- The right flank of a toy robot's torso, from which the arm hangs. Datum: the lowest screw.
- Fixing: M4 screws at 0 and 13 mm up, each over a stand-off 7 mm across on the inner face.
- Shoulder: an M4 screw 39 mm up. The arm's bracket turns against the outer face, which must be flat there, and slips at 0.15 N m. On the inner face the screw carries a nut, a stand-off and a brace 9 mm wide that runs to the other flank.
- The arm can also push sideways, with up to 0.1 N m about the fore-and-aft axis.
- Room: up to 12 mm forward of the screw line, 18 mm inward from the outer face, and 65 mm up. The tip of the throat strip reaches back into it, to 7.7 mm forward of the screw line, at 51 mm up and 9 mm inward.
- The front should look closed beside the chest and offer a few holes for other models.
- 50,000 a year, in colour.

A flat outer face and a closed front suggest one plate with an inward flange along its front edge. It is painted 0.8 mm DC01 from a progressive die.

The upright is 12 mm wide below the flange and 65.5 mm long in all, with holes on the 13 mm pitch; the second is a slot. The flange starts 21.5 mm up, is folded by 90° and reaches 14.7 mm inward. It stiffens the plate at the shoulder, where the arm pushes sideways.

The weakest free place is the plain strip below the flange. There 0.1 N m gives 100 / (12 × 0.8² / 6) = 78 MPa in bending, well within soft steel. The flange has one round hole and one slot to spare, and its corners are rounded, the upper one by 6 mm. Its front face lies 7.7 mm forward, level with the tip of the throat strip, which ends in the mouth of the round hole; so that hole must stay where it is. Less than 0.1 mm is left to the rim, and the two may touch. Folding the strip 1° less draws its tip about 0.15 mm away.

CAD program (build123d, mm):

```python
"""Right side plate."""

from math import asin, atan2, cos, hypot, radians, sin
from build123d import *

long_pitch = 13
hole_d = 4.2
sheet = 0.8
bend_r, k_factor = sheet, 0.38
corner_r = 0.5
plate_r = 2.5
side_w, side_holes, side_top, side_fold, side_angle = 12, 5, 59.5, 7, 90
side_flange, side_flange_from, side_flange_cut, side_flange_r = 14, 21.5, 7, 6
side_front_holes, side_front_slot, side_slot, side_step, side_step_r = 7.5, 3.5, 3, 1.5, 1


def allowance(angle, radius=bend_r, k=k_factor):
    return radians(abs(angle)) * (radius + k * sheet)


def fold_axis(y, angle):
    side = 1 if y > 0 else -1
    return Axis((0, y - side * allowance(angle) / 2, sheet + bend_r if angle > 0 else -bend_r), (side * angle, 0, 0))


def facet(folds, y):
    """Where the part of the blank at y lies after folding."""
    place = Location()
    for at, angle in sorted(folds, key=lambda fold: abs(fold[0])):
        if y / at > 1:
            side, centre = (1 if at > 0 else -1), Pos(fold_axis(at, angle).position)
            place *= centre * Rot(side * angle, 0, 0) * centre.inverse() * Pos(0, -side * allowance(angle))
    return place


def outline(*corners):
    """A face whose edge runs anticlockwise round arcs (x, y, radius); a negative radius is an inside corner."""
    runs = []
    for (x0, y0, r0), (x1, y1, r1) in zip(corners, corners[1:] + corners[:1]):
        way = atan2(y1 - y0, x1 - x0) - asin((r1 - r0) / hypot(x1 - x0, y1 - y0))
        runs.append(((x0 + r0 * sin(way), y0 - r0 * cos(way)), (x1 + r1 * sin(way), y1 - r1 * cos(way)), (cos(way), sin(way))))
    with BuildSketch() as face:
        with BuildLine():
            for (start, end, way), following in zip(runs, runs[1:] + runs[:1]):
                Line(start, end)
                TangentArc(end, following[0], tangent=way)
        make_face()
    return face.sketch


def slot(start, end):
    start, end = Vector(start), Vector(end)
    with BuildSketch() as opening:
        SlotCenterPoint((start + end) / 2, end, hole_d)
    return opening.sketch


side_folds = {side: [(side_fold, -side * side_angle)] for side in (1, -1)}


def blank_side_plate():
    """From the lowest hole: up along X, forward along Y."""
    half, tip, holes_y = side_w / 2, side_fold + side_flange, side_fold + side_front_holes
    with BuildSketch() as blank:
        add(outline((0, 0, half), (side_top - plate_r, plate_r - half, plate_r), (side_top - side_flange_r, tip - side_flange_r, side_flange_r),
                    (side_flange_from + side_flange_cut + plate_r, tip - plate_r, plate_r), (side_flange_from + side_step_r, side_fold + side_step, side_step_r),
                    (side_flange_from - corner_r, half + corner_r, -corner_r)))
        with Locations([(n * long_pitch, 0) for n in range(side_holes) if n != 1] + [((side_holes - 1) * long_pitch, holes_y)]):
            Circle(hole_d / 2, mode=Mode.SUBTRACT)
        add(slot((long_pitch - side_slot, 0), (long_pitch, 0)), mode=Mode.SUBTRACT)
        add(slot(*[(3 * long_pitch + end * side_front_slot / 2, holes_y) for end in (-1, 1)]), mode=Mode.SUBTRACT)
    return blank.sketch


blank = blank_side_plate()
folds = side_folds[-1]

box = blank.bounding_box()
ends = sorted([box.min.Y - 1, box.max.Y + 1, *(y + side * allowance(angle) / 2 for y, angle in folds for side in (-1, 1))])
with BuildPart() as part:
    for start, end in zip(ends[::2], ends[1::2]):
        with BuildSketch(Plane(facet(folds, (start + end) / 2))):
            add(blank)
            with Locations((box.center().X, (start + end) / 2)):
                Rectangle(box.size.X + 2, end - start, mode=Mode.INTERSECT)
        extrude(amount=sheet)
    for y, angle in folds:
        axis, before = fold_axis(y, angle), facet(folds, 0.99 * y)
        line = blank.face().intersect(Edge.make_line((box.min.X - 1, y), (box.max.X + 1, y))).edges()[0]
        with BuildSketch(Plane(before * Pos(line.center().X, axis.position.Y, sheet / 2) * Rot(90, 0, 0))):
            Rectangle(line.length, sheet)
        revolve(axis=Axis((before * Pos(axis.position)).position, axis.direction), revolution_arc=abs(angle))

result = part.part
```
